Design the pin on which the rear link of a prosthetic knee turns. There is one at each end of the link, so we need 600 a year.

From the centre plane, the fork's cheeks run from 14 to 19 mm on both sides. The lateral cheek has a 10 mm hole. The medial one has an 8 mm hole, countersunk outside for an M5 screw. The link already stands in the fork when the pin goes in, from the lateral side. It has two needle bearings for a 10 mm shaft, without inner rings, centred 6.4 mm from the centre plane.

The pin must not turn or creep sideways, and nothing may stand out beyond the cheeks. The fitter can reach both outer faces with a hand key. The load is up to 3.8 kN at each step, in a place that sweat can reach.

Since the pin enters from one side, it is stepped. The 10 mm body slides through the lateral cheek and the link. Its shoulder stops on the inner face of the medial cheek, 14 mm out, and an 8 mm journal goes on into that cheek. One M5 screw pulls the shoulder tight, so the fork isn't squeezed onto the link. It takes medium threadlocker, since it alone keeps the pin from creeping out.

The pin would spin while the screw is tightened. A 5 mm hexagon socket, 4.5 mm deep in the lateral end, holds it still. Both ends stay inside the cheeks.

Half the load, 1.9 kN, acts about 10 mm from the nearer bearing's middle: 19 N m on 95 mm³ gives 200 MPa.

The needles need a hard race, so I turn the pin from 100Cr6, broach the socket while the steel is soft, then harden, grind and thinly chrome it. Steel this hard takes up hydrogen in the chrome bath and can crack later, so the pins are baked straight afterwards, below their tempering temperature.

The part in FreeCAD (millimetres):

```python
"""Rear pin, upright on the z axis: z = 0 is the fork's centre plane, and the medial end is up."""

import math
import FreeCAD as App
import Part
from FreeCAD import Vector

PIN_D, JOURNAL_D, JOURNAL_SHORT, PIN_FIT = 10, 8, 2.3, 0.01  # the pins slide into reamed holes, up to a shoulder
FORK_IN, FORK_OUT = 14, 19  # from the centre plane to the cheeks' inner and outer faces
PIN_THREAD, PIN_TAP_DRILL, PIN_THREAD_L = 5, 4.2, 13
PIN_KEY, PIN_KEY_PILOT, PIN_KEY_DEPTH = 5, 5.1, 4.5  # a hexagon key holds each rear pin against its screw
SINK = {3: 6.72, 5: 11.2}  # ISO 10642 heads


def sin(angle):
    return math.sin(math.radians(angle))


def cos(angle):
    return math.cos(math.radians(angle))


DOWN = Vector(0, 0, -1)
SIDES = (-1, 1)


def outline(points):
    """A face through points, given as (x, z)."""
    corners = [Vector(x, 0, z) for x, z in points]
    return Part.Face(Part.makePolygon([*corners, corners[0]]))


def revolved(points):
    return outline(points).revolve(Vector(0, 0, 0), Vector(0, 0, 1), 360)


def drilled(d, depth):
    """A blind hole down from z = 0, with the point of a 140 degree drill."""
    return revolved([(0, 0), (0, -depth - d / 2 * sin(20) / cos(20)), (d / 2, -depth), (d / 2, 0)])


def countersink(d):
    """A 90 degree cone down from z = 0."""
    return Part.makeCone(0, d / 2, d / 2, Vector(0, 0, -d / 2))


PIN_R, JOURNAL_R = (PIN_D - PIN_FIT) / 2, (JOURNAL_D - PIN_FIT) / 2
PIN_MOUTH = SINK[5] - 2 * JOURNAL_SHORT + 0.4  # clear of the screw's head


def journal(shoulder, face):
    """The pin's end in a cheek that reaches from shoulder to face."""
    end = face - JOURNAL_SHORT
    return [(PIN_R, shoulder - 0.8), (PIN_R - 0.2, shoulder), (JOURNAL_R, shoulder), (JOURNAL_R, end - 0.3), (JOURNAL_R - 0.3, end)]


REAR_PIN_ENDS = [([(PIN_R, FORK_OUT - 0.5), (PIN_R - 0.3, FORK_OUT - 0.2)], False), (journal(FORK_IN, FORK_OUT), True)]


def pin_profile(ends):
    return [(r, side * z) for side, (end, _) in zip(SIDES, ends) for r, z in end[::side]]


def key_socket(across_flats, depth):
    """A hexagon socket down from z = 0, with a corner on +x."""
    r = across_flats / 2 / cos(30)
    corners = [Vector(r * cos(60 * i), r * sin(60 * i), 0) for i in range(6)]
    return Part.Face(Part.makePolygon([*corners, corners[0]])).extrude(DOWN * depth)


ends = REAR_PIN_ENDS

profile = pin_profile(ends)
pin = revolved([(PIN_TAP_DRILL / 2, profile[0][1]), *profile, (PIN_TAP_DRILL / 2, profile[-1][1])])
for turn, (end, tapped) in zip((180, 0), ends):
    face = App.Placement(Vector(0, 0, 0), App.Rotation(Vector(1, 0, 0), turn)) * App.Placement(Vector(0, 0, end[-1][1]), App.Rotation())
    if tapped:
        tools = [Part.makeCylinder(PIN_THREAD / 2, PIN_THREAD_L, Vector(0, 0, -PIN_THREAD_L)), countersink(PIN_MOUTH)]
    else:
        tools = [drilled(PIN_KEY_PILOT, PIN_KEY_DEPTH + 1), key_socket(PIN_KEY, PIN_KEY_DEPTH)]
    for tool in tools:
        pin = pin.cut(tool.transformed(face.toMatrix()))

result = pin
Part.show(result)
```
